- Bolted to a gimbal's tilt rotor, it guides the camera arm, which is moved up and down for balance.
- Datum: tilt axis, on the floor of the rotor's saddle; y down, z outward.
- Saddle: 22.1 mm wide and 10 mm deep, in a rotor 53 mm across. M3 threads at y = ±16; an M4 lock screw enters sideways at y = 8, z = 5.5.
- Camera arm: a T-shaped tongue 91 mm long, with neck 7.9 and head 12.9 mm wide and 5.95 mm deep. It enters from below and travels 26 mm.
- An attitude sensor board, 15 × 22 mm, must ride on this part. Its lead comes from the rotor's 8 mm shaft bore.
- The fixed motor housing begins at z = −12.4.
- Load: 3 kg, 70 mm out, 2.1 N·m at 1 g.
- 200 a year.

A long tongue needs a guide longer than the rotor, so this bar is 107 mm long and overhangs the saddle at both ends. Its middle narrows to 22 mm over 56 mm of length and drops into the saddle, which keeps it square. The ends are 30 mm wide and 6 mm deeper.

A T-slot, 8 mm at the neck, 13 mm at the head and 6 mm deep, is open at the lower end and closed at the top. It leaves 4.5 mm of wall on each side in the waist, where a cross hole passes the lock screw. I use 7075 for these thin sections.

Two countersunk M3 screws sit in the slot's floor, below the tongue's path.

The deeper lower end has a pocket behind for the sensor, with a groove for its lead. That leaves 2.2 mm under the slot, and 1.5 mm where the lead comes out of the rotor. The bar is milled from both sides, then set on edge for the cross hole and the two shallow slots in its −x side, and anodised.

CAD program (build123d, mm):

```python
"""Tilt slide."""

from functools import cache
from build123d import *

M4_CLEAR = 4.5
CHANNEL_Z = 12
ROTOR_TOP = 22
BAR_SCREWS = [(0, -16), (0, 16)]
LOCK_Y = 8
LOCK_Z = 17.5
ARM_W = 22
BAR_TOP, BAR_BOTTOM, BAR_W, BAR_BACK, BAR_WAIST, BAR_SLOTS = -45, 62, 30, 6, 28, (38, 53)
TEE_NECK, TEE_HEAD, TEE_STEP, TEE_DEEP = 8, 13, 2.3, 6  # the balance slides
SENSOR_Y, SENSOR_BOARD = 43, (15, 22)
ADD = Mode.ADD
CUT = Mode.SUBTRACT
X = Vector(1, 0, 0)
Z = Vector(0, 0, 1)


def block(xs, ys, zs, mode=ADD):
    with Locations(tuple(sum(span) / 2 for span in (xs, ys, zs))):
        Box(*(abs(b - a) for a, b in (xs, ys, zs)), mode=mode)


def rod(d, at, way, length, mode=ADD):
    add(Solid.make_cylinder(d / 2, length, Plane(at, z_dir=way)), mode=mode)


def hole(d, at, way, depth):
    rod(d, at, way, depth, CUT)


def sunk(d, at, way, depth):
    """A clearance hole with the countersink of an ISO 10642 head."""
    rod(d + 0.4, at, way, depth, CUT)
    add(Solid.make_cone(1.12 * d, d / 2, 0.62 * d, Plane(at, z_dir=way)), mode=CUT)


def outline(points, plane=Plane.XY):
    """A sketch through the points; a point's third number is the radius of that corner."""
    with BuildSketch(plane) as sketch:
        with BuildLine():
            Polyline(*[p[:2] for p in points], close=True)
        make_face()
        for x, y, radius in (p for p in points if len(p) > 2):
            fillet(sketch.vertices().sort_by_distance((x, y, 0))[0], radius)
    return sketch.sketch


def prism(points, plane, low, high, mode=ADD):
    extrude(outline(points, plane.offset(low)), high - low, dir=plane.z_dir, mode=mode)


def rounded(w, l, r, plane=Plane.XY, at=(0, 0), turn=0):
    with BuildSketch(plane) as sketch:
        with Locations(at):
            RectangleRounded(w, l, r, rotation=turn)
    return sketch.sketch


def pad(w, l, r, low, high, at=(0, 0), plane=Plane.XY, mode=ADD, turn=0):
    extrude(rounded(w, l, r, plane.offset(low), at, turn), high - low, dir=plane.z_dir, mode=mode)


def mirrored(half):
    """A full outline from its right half."""
    return half + [(-p[0], *p[1:]) for p in half[::-1]]


def tee(play, face, way):
    """Section of a balance slide that reaches from face along way; play is what the tongue lacks."""
    step, deep = face + way * (TEE_STEP + play), face + way * (TEE_DEEP - play)
    return mirrored([(TEE_NECK / 2 - play, face), (TEE_NECK / 2 - play, step), (TEE_HEAD / 2 - play, step), (TEE_HEAD / 2 - play, deep)])


TEE_END = BAR_TOP + 8.5


@cache
def make_tilt_slide():
    """Origin on the tilt axis, 12 behind the saddle's floor: the brief's z = 0 is z = 12 here; y is down, as in the brief."""
    with BuildPart() as bar:
        pad(BAR_W, BAR_BOTTOM - BAR_TOP, 8, BAR_BACK, ROTOR_TOP, (0, (BAR_TOP + BAR_BOTTOM) / 2))
        chamfer(bar.edges().filter_by(Plane.XY), 1.5)
        block((-BAR_W, BAR_W), (-BAR_WAIST, BAR_WAIST), (BAR_BACK, CHANNEL_Z), CUT)  # lies in the rotor's saddle
        for side in (1, -1):
            pad(ARM_W, 2 * BAR_WAIST, 3.2, BAR_BACK, ROTOR_TOP, (side * ARM_W, 0), mode=CUT)
        prism(tee(0, ROTOR_TOP, -1), Plane.XZ, -BAR_BOTTOM, -TEE_END, CUT)
        hole(TEE_NECK, (0, TEE_END, ROTOR_TOP), -Z, TEE_DEEP)
        hole(TEE_HEAD, (0, TEE_END, ROTOR_TOP - TEE_STEP), -Z, TEE_DEEP - TEE_STEP)
        for x, y in BAR_SCREWS:
            hole(6.8, (x, y, ROTOR_TOP - TEE_DEEP), -Z, 0.3)
            sunk(3, (x, y, ROTOR_TOP - TEE_DEEP - 0.3), -Z, 4)
        hole(M4_CLEAR, (-ARM_W / 2, LOCK_Y, LOCK_Z), X, ARM_W)
        pad(SENSOR_BOARD[0] + 2, SENSOR_BOARD[1] + 2, 2.5, BAR_BACK, CHANNEL_Z + 1.8, (0, SENSOR_Y), mode=CUT)  # room of the attitude sensor
        pad(SENSOR_BOARD[0] + 5, SENSOR_BOARD[1] + 15, 3, BAR_BACK, BAR_BACK + 1, (0, SENSOR_Y - 5), mode=CUT)
        pad(12, 12, 3, CHANNEL_Z, CHANNEL_Z + 2.5, (2, 0), mode=CUT)  # way of its lead
        for y in BAR_SLOTS:
            pad(10, 4, 1.99, -BAR_W / 2, 2 - BAR_W / 2, (y, BAR_BACK + 4.5), Plane.YZ, CUT)
        pad(3.5, SENSOR_Y, 1.7, BAR_BACK, CHANNEL_Z + 1.8, (6.25, SENSOR_Y / 2 - 3), mode=CUT)
    return bar.part


result = make_tilt_slide()
```
